Under the bowed front cover of a cleaning robot, the inside must be closed to view and spray without blocking a laser scanner that looks out between heights 198 and 222 mm. Measured from the floor under the drive axle, the cover's nose is 480 mm ahead, its plan has a radius of 640 in front and 165 at the cheeks and is up to 330 wide on each side, and its lower edge is at 262, with a notch up to 335 that is 266 mm wide at the foot and 170 at the top; the scanner, 60 mm wide, hangs on the midline 426 ahead with its top at 280, under a 3 mm bracket as wide as itself, two steel sills at 262 carry the piece, and two M18 distance sensors look out sideways 255 ahead at height 242. It carries only itself and the two sensors, gets wet, and is made 500 times a year.

The scanner's view sets the lower edge at 222 mm, and everything else hangs above it. The hood is a strip of 2 mm steel that follows the cover's bow 50 mm further in, so that it lies in shadow. Its lower edge is 40 mm below the cover's, so someone whose eyes are 1.6 m up still sees it from about 1.7 m away, and from nearer at the notch.

At the sides it is only 40 mm high and ends at the sills, to which it is welded. In front a tongue rises to 345 mm and spreads 153 mm to each side. It closes the cover's notch with 10 mm to spare above and about 20 at each side. A cut-out 72 mm wide, up to 290 mm, clears the scanner by 6 mm at its sides and 10 above, and the bracket on top of it by 7.

The 18.5 mm sensor holes lie at mid-height of the side strips, in their flat part, so the sensors' nuts seat squarely. Two radii with short flats between them replace the cover's unbroken curve. The blank can thus be laser-cut and rolled without a form tool, then painted black.

The model, in OpenSCAD:

```openscad
// Hood.

$fn = 360;
eps = 0.1;

SIDES = [1, -1];
FOOT_HALF = 330;
NOSE_Y = -480;
NOSE_R = 640;
CHEEK_R = 165;
SHELL_Z = 262;
HOOD_IN = 50;
HOOD_T = 2;
HOOD_Z = [222, 345];
HOOD_END_Y = -180;
LAND = 10;  // the flat between two rolled arcs
LIDAR_TOP = 280;
LIDAR_W = 60;
SONAR_D = 18.5;

NOSE_AT = [0, NOSE_Y + NOSE_R];

function polar(centre, r, angle) = centre + r * [cos(angle), sin(angle)];

function arc(centre, r, start, end) =
    let (n = ceil(abs(end - start) * $fn / 360))
    [for (i = [0:n]) polar(centre, r, start + (end - start) * i / n)];

// A rolled front: nose, a short land, cheek and a straight flank.
module rolled_front(half, nose_r, cheek_r, inset, end_y) {
    reach = norm([nose_r - cheek_r, LAND]);
    skew = atan2(LAND, nose_r - cheek_r);
    turn = asin((half - cheek_r) / reach) - skew;
    cheek_at = polar(NOSE_AT, reach, turn + skew - 90);
    polygon(concat(
        arc(NOSE_AT, nose_r - inset, -90 - turn, turn - 90),
        arc(cheek_at, cheek_r - inset, turn - 90, 0),
        [[half - inset, end_y], [inset - half, end_y]],
        arc([-cheek_at[0], cheek_at[1]], cheek_r - inset, 180, 270 - turn)
    ));
}

module hood_plan(inset, end_y = HOOD_END_Y) {
    rolled_front(FOOT_HALF, NOSE_R, CHEEK_R, HOOD_IN + inset, end_y);
}

module hood() {
    difference() {
        translate([0, 0, HOOD_Z[0]])
            linear_extrude(HOOD_Z[1] - HOOD_Z[0])
                difference() {
                    hood_plan(0);
                    hood_plan(HOOD_T, HOOD_END_Y + eps);
                }

        // leaves a tongue behind the notch
        for (s = SIDES)
            translate([NOSE_AT[0], NOSE_AT[1], SHELL_Z])
                rotate([0, 0, s * 15])
                    translate([s > 0 ? 0 : -FOOT_HALF, -NOSE_R, 0])
                        cube([FOOT_HALF, NOSE_R, HOOD_Z[1] - SHELL_Z + eps]);

        // lidar window
        translate([-LIDAR_W / 2 - 6, NOSE_Y, HOOD_Z[0] - eps])
            cube([LIDAR_W + 12, HOOD_END_Y - NOSE_Y, LIDAR_TOP + 10 - HOOD_Z[0] + eps]);

        // sonar bores
        for (s = SIDES)
            translate([s * (FOOT_HALF - HOOD_IN), -255, 242])
                rotate([0, s * 90, 0])
                    translate([0, 0, -5])
                        cylinder(d = SONAR_D, h = 5 + 1);
    }
}

hood();
```
